Cover for a solar tracker's turning head: keeps out rain (IP54) and fingers. Origin: yaw axis at the housing's underside; x right, y rear, z up, mm.

- **Tub:** rim at z 61, radius 174.5, with front ears to (±154, −141). Its 3 mm foam gasket closes to 2. M4 threads at radius 164, 10/50/90/130/170° from +x, and (±148, −135).
- **Motor inside:** 36 thick, axis x 78, z 107, y −31 to 68; 42 mm pinion to y 92.
- **Actuator bracket:** on four pillars through the cover at (±22, −105 ± 20), 13.6 thick at z 58, where ribs join them. Its underside, 114 x 60, is at z 79, over a 72 x 60 foam pad closed to 2.
- **Rubber buffers:** M5 studs at (±23.5, 156), on spacers ending at z 100.5, which carry their load.
- **Fittings:** 8 mm lamp (0, −148.5), 6.3 mm aerial (−86, −44.5), M12 vent (−82, 112).

Outdoors, 2,000 a year.

The cover seals a wide, crowded housing and carries almost no load. It is moulded in ASA, which stands sun and rain, with 2.5 mm walls.

The top is level at z 103 over the spacers at the rear. From there it falls forward at 8°, which sheds rain and brings it down to the bracket, where a level seat at z 77 backs the foam pad. Only the motor and pinion stand higher, so they get a hump of their own.

At each screw a 2 mm foot rests on the tub and sets the gasket's squeeze. A skirt hangs 2 mm below the seam, so that water drips off outside it.

Four sleeves round the pillars stand on the ribs at z 58 and hold the seat up against the foam. No screw closes the front rim between those in the two ears, 296 mm apart. Ribs from the sleeves press it down on its gasket instead.

The model, in build123d:

```python
"""Cover."""

from math import cos, hypot, radians, sin
from build123d import *

FOOT_PIN_Y = -105
CAST_BLEND = 1
HOUSING_D = 349
SEAM = 61
EAR_X = (104, 154)
EAR_Y = -141
GASKET_GAP = 2
SKIRT_DROP, SKIRT_PLAY, SKIRT_WALL = 2, 0.6, 1.8  # the cover's drip edge over the seam
COVER_TOP, COVER_WALL, ROOF_Z, ROOF_SLOPE, COVER_FLANGE = 103, 2.5, 91, 8, 66
HUMP_TOP = 141
COVER_SCREW_R = 164
COVER_SCREW_TURNS = (10, 50, 90, 130, 170)
EAR_SCREW = (148, -135)
LAMP_AT, AERIAL_AT, VENT_AT = (0, -150), (-86, -45), (-82, 112)
BUFFERS = [(-23.5, 156), (23.5, 156)]
CLEVIS_Z = 79
CLEVIS_WIDTH = 114
CLEVIS_DEPTH = 60
CLEVIS_SCREWS = [(x, y) for x in (-22, 22) for y in (-20, 20)]
CLEVIS_GASKET_GAP = 2
PEDESTAL_RIB_Z = 58
BROW_RIB_TURNS = (8, 28)
CLEAR = {2: 2.4, 3: 3.4, 4: 4.5, 5: 5.5, 6: 6.6, 8: 9}  # ISO 273 medium


def turned(point, angle):
    a = radians(angle)
    return (point[0] * cos(a) - point[1] * sin(a), point[0] * sin(a) + point[1] * cos(a))


PEDESTAL = [(x, FOOT_PIN_Y + y) for x, y in CLEVIS_SCREWS]
COVER_SCREWS = [turned((COVER_SCREW_R, 0), a) for a in COVER_SCREW_TURNS] + [(s * EAR_SCREW[0], EAR_SCREW[1]) for s in (1, -1)]
SIDES = (1, -1)  # right, left
SIDE, FRONT = Plane.YZ, Plane.XZ
CUT, KEEP = Mode.SUBTRACT, Mode.INTERSECT
ROOF = Pos(0, 0, ROOF_Z) * Rot(ROOF_SLOPE, 0, 0)
CENTRE = [(0, 0)]


def outline(*corners):
    """A polygon; a third number rounds that corner."""
    with BuildSketch() as s:
        Polygon(*[c[:2] for c in corners], align=None)
        for c in corners:
            if len(c) > 2 and c[2] > 0:
                fillet(s.vertices().sort_by_distance((c[0], c[1], 0))[0], c[2])
    return s.sketch


def pads(width, height, at=CENTRE, r=0):
    with BuildSketch() as s:
        with Locations(*at):
            RectangleRounded(width, height, r) if r else Rectangle(width, height)
    return s.sketch


def discs(d, at=CENTRE):
    with BuildSketch() as s:
        with Locations(*at):
            Circle(d / 2)
    return s.sketch


def strokes(width, lines):
    """Round-ended ribs or slots from point to point."""
    with BuildSketch() as s:
        for a, b in lines:
            SlotCenterPoint(((a[0] + b[0]) / 2, (a[1] + b[1]) / 2), b, width)
    return s.sketch


def pull(sketch, start, end, taper=0, mode=Mode.ADD, on=Plane.XY, nose=0):
    """Extrudes a sketch from start to end along the plane's normal; the taper is its draft toward the end, the nose a radius round that end."""
    solids = []
    for face in sketch.faces():
        with BuildPart() as feature:
            extrude(face, end - start, dir=(0, 0, 1))
            if taper:
                draft([wall for wall in feature.faces() if abs(wall.normal_at().Z) < 0.5], Plane.XY, taper if end > start else -taper)
            if nose:
                fillet(feature.faces().sort_by(Axis.Z)[-1 if end > start else 0].edges(), nose)
        solids.append(on.offset(start).location * feature.part)
    add(solids, mode=mode)


def creases(hollow):
    """The sharp edges of the piece being built: its inside corners, or its outside ones."""
    sides = {}
    for wall in faces():
        for rim in wall.edges():
            sides.setdefault(rim, []).append((wall.normal_at(rim @ 0.5), rim % 0.5))
    return [rim for rim, ((one, along), *others) in sides.items() for other, _ in others if one.cross(other).dot(along) * (-1 if hollow else 1) > 0.2]


def blend(r=CAST_BLEND, where=lambda middle: True, hollow=True):
    """Fillets the inside corners so far; on a core, which is subtracted later, the outside ones."""
    fillet([rim for rim in creases(hollow) if where(rim @ 0.5)], r)


def holes(d, at, start, end, on=Plane.XY):
    pull(discs(d, at), start, end, mode=CUT, on=on)


def ear_plan(inset):
    return pads(EAR_X[1] - EAR_X[0] - 2 * inset, 90 - 2 * inset, [(s * sum(EAR_X) / 2, EAR_Y + 45) for s in SIDES], 6 - inset)


def cover_flutes(width):
    """From each of the cover's rear screws out through the wall."""
    return strokes(width, [(turned((COVER_SCREW_R, 0), a), turned((HOUSING_D / 2 + 5, 0), a)) for a in COVER_SCREW_TURNS])


def at_clevis(point):
    return abs(point.X) < CLEVIS_WIDTH / 2 + 10 and abs(point.Y - FOOT_PIN_Y) < CLEVIS_DEPTH / 2 + 10


def hood(inset):
    """The cover's outside, or with its wall as inset, its room."""
    rim, pad = SEAM, CLEVIS_Z - CLEVIS_GASKET_GAP - inset
    # the clevis's level seat is sunk into the sloping roof behind, and raised out of it in front
    sunk, raised = (pads(CLEVIS_WIDTH + 2 * more, CLEVIS_DEPTH + 2 * more, [(0, FOOT_PIN_Y)], 5 + more) for more in (4.8 + inset, 3 - inset))
    with BuildPart() as hump:  # over the yaw motor
        pull(outline((47 + inset, 70), (113 - inset, 70), (98.5 - inset, HUMP_TOP - inset, 7 - inset), (51 + inset, HUMP_TOP - inset, 5 - inset)), -110, 60, on=FRONT)
        pull(outline((-49 + inset, 70), (104 - inset, 70), (100 - inset, HUMP_TOP + 1 - inset, 6 - inset), (51, HUMP_TOP + 1 - inset), (-45 + inset, 129 - inset, 5 - inset)), 40, 120, mode=KEEP, on=SIDE)
    with BuildPart() as p:
        pull(discs(HOUSING_D - 2 * inset), rim, COVER_TOP - inset, 3)
        pull(pads(400, 400), -inset, 60, mode=CUT, on=Plane(ROOF))
        fillet([e for e in p.edges() if e.geom_type != GeomType.LINE and e.center().Z > rim + 1], 4.5 - inset)
        if inset:
            below = split(bisect_by=Plane.XY.offset(pad), keep=Keep.BOTTOM, mode=Mode.PRIVATE)
            pull(sunk, pad + 10, pad - 8, 10, CUT)
            blend(where=lambda middle: at_clevis(middle) and middle.Z > pad - 7, hollow=False)
            add(below)
            pull(raised, pad - 10, pad, 10, nose=1)
        else:
            pull(raised, pad - 10, pad + 8, 10)
            blend()
            pull(sunk, pad + 10, pad, 10, CUT, nose=1)
        add(hump.part)
        pull(cover_flutes(13 + 2 * inset), COVER_TOP + 1, rim if inset else COVER_FLANGE, 2, CUT)
    return p.part


def cover_props():
    """Four sleeves stand on the chassis's ribs and back the clevis gasket; ribs from them hold the front rim down on its own gasket"""
    (x, front), (_, rear) = PEDESTAL[2:]
    top = CLEVIS_Z - CLEVIS_GASKET_GAP - COVER_WALL / 2
    brow = [((s * x, front), turned((0, 7 - HOUSING_D / 2), s * a)) for s in SIDES for a in BROW_RIB_TURNS]
    with BuildPart() as bounds:
        add(hood(COVER_WALL / 2))
        pull(discs(HOUSING_D), PEDESTAL_RIB_Z, SEAM + GASKET_GAP)
    with BuildPart() as p:
        pull(discs(17.6, PEDESTAL), top, PEDESTAL_RIB_Z, 0.6)
        for line in [*brow, ((-x, front), (x, front))]:
            pull(strokes(1.8, [line]), top, PEDESTAL_RIB_Z + 1, 0.6)
        pull(strokes(1.8, [((s * x, front), (s * x, rear)) for s in SIDES]), top, PEDESTAL_RIB_Z + 8, 0.6)
        add(bounds.part, mode=KEEP)
    return p.part


def seam_plan(grow):
    with BuildSketch() as s:
        add([discs(HOUSING_D + 2 * grow), ear_plan(-grow)])
        fillet([v for v in s.vertices() if v.Y < -1 and abs(hypot(v.X, v.Y) - HOUSING_D / 2 - grow) < 0.01], 4 - grow)
    return s.sketch


rim = SEAM + GASKET_GAP
with BuildPart() as p:
    add(hood(0))
    pull(seam_plan(SKIRT_PLAY + SKIRT_WALL), SEAM - SKIRT_DROP, COVER_FLANGE, 2, nose=0.4)
    pull(seam_plan(SKIRT_PLAY), SEAM - SKIRT_DROP, rim, 2, CUT)
    add(hood(COVER_WALL), mode=CUT)
    pull(discs(6.6, COVER_SCREWS), rim, SEAM, 3)
    blend(0.7, lambda middle: not at_clevis(middle) and middle.Z > COVER_FLANGE + 1)
    add(cover_props())
    holes(CLEAR[4], COVER_SCREWS, SEAM, COVER_FLANGE)
    pull(discs(14.4, PEDESTAL), PEDESTAL_RIB_Z, CLEVIS_Z, 1, CUT)
    holes(8.2, [LAMP_AT], -COVER_WALL - 1, 1, Plane(ROOF))
    holes(6.5, [AERIAL_AT], -COVER_WALL - 1, 1, Plane(ROOF))
    holes(12.3, [VENT_AT], COVER_TOP - COVER_WALL, COVER_TOP)
    holes(CLEAR[5], BUFFERS, COVER_TOP - COVER_WALL, COVER_TOP)

result = p.part
```
